Two of these parts, one above the other, carry the upright pivot shaft of an outdoor figure's moving tail. At 60 figures a year that makes 120.

Positions are from the shaft's axis, x forward to the trunk, y left:

- Shaft of 20 mm, in a two-bolt flange bearing on the outer face: M10 bolts at y = ±45. The bearing's turning ring is 28.2 mm across.
- A 30 mm square frame tube lies on the same outer face, along y = 0, from x = 40 forward.
- Two 16 mm stop bars join both parts, at (2.3, −70.0) and (68.0, −16.6). Their ends may not stand above the outer faces.
- Loads: 1.7 kN across the shaft at each bearing when someone leans on the tail; 3.4 kN on one stop bar when it is pushed aside, and then 2.7 kN at the lower bearing.

The loads act nearly in one plane, so a flat plate suits them. It is laser-cut from 8 mm S235, and one outline serves above and below.

The plate runs forward to x = 92, which gives 52 mm of overlap with the frame tube for welding. From there the outline spreads only as far as the bearing bolts and stop bars need.

The centre hole is 36 mm, clear of the turning ring. The bolts have 11 mm holes. The bars pass through 16.3 mm holes and are welded flush, so they also line up the two plates. At the loaded bar the bearing pressure is 3,400/(16 × 8) = 27 MPa. Corners are rounded to 10 mm.

CAD program (OpenSCAD, mm):

```openscad
// Tail bearing plate.

$fn = 96;

RIGHT = -1;
LEFT = 1;
SIDES = [RIGHT, LEFT];
THICK = 8;
SLIP = 0.3;  // play of a tube or hub in the laser-cut hole that it is welded into
CLEAR_10 = 11;  // ISO 273
TAIL_SWING = 15;
SHAFT_HOLE = 36;
OVERRUN = 3;
STOP_ARM = 30;
STOP_BAR = 16;
STOP_BAR_RADIUS = 70;
TAIL_PLATE_OUTLINE = [[-34, -25], [-16, -88], [22, -88], [92, -30], [92, 22], [14, 60], [-14, 60], [-34, 25]];
WIPER_OFFSET = 38;
UNIT_BOLTS = 90;
eps = 0.01;

function polar(r, degrees) = r * [cos(degrees), sin(degrees)];

function bearing_of(v) = atan2(v.y, v.x);

// The middle angle of a lever that a crank at motor rocks there and back.
function lever_angle(motor, crank, lever, side) =
    bearing_of(motor) + side * acos(sqrt(pow(lever, 2) - pow(crank, 2)) / norm(motor));

// Two pins that an arm meets a little past its swing; widths: of the arm and one pin together.
function stop_places(angle, swing, radius, widths) =
    let (aside = swing + OVERRUN + asin(widths / 2 / radius))
    [for (s = SIDES) polar(radius, angle + s * aside)];

TAIL_LEVER_ANGLE = lever_angle([225, WIPER_OFFSET + 3], 30, 114, -1);
TAIL_STOPS = stop_places(TAIL_LEVER_ANGLE, TAIL_SWING, STOP_BAR_RADIUS, STOP_ARM + STOP_BAR);

// A flat piece on z = 0 with rounded corners; holes: [point, diameter].
module plate(outline, thickness, holes = [], radius = 5) {
    difference() {
        linear_extrude(thickness)
            offset(r = radius) offset(delta = -radius)
                polygon(outline);
        for (h = holes)
            translate([h[0].x, h[0].y, -eps])
                cylinder(d = h[1], h = thickness + 2 * eps);
    }
}

holes = [
    [[0, 0], SHAFT_HOLE],
    for (s = SIDES) [[0, s * UNIT_BOLTS / 2], CLEAR_10],
    for (p = TAIL_STOPS) [p, STOP_BAR + SLIP]
];

plate(TAIL_PLATE_OUTLINE, THICK, holes, 10);
```
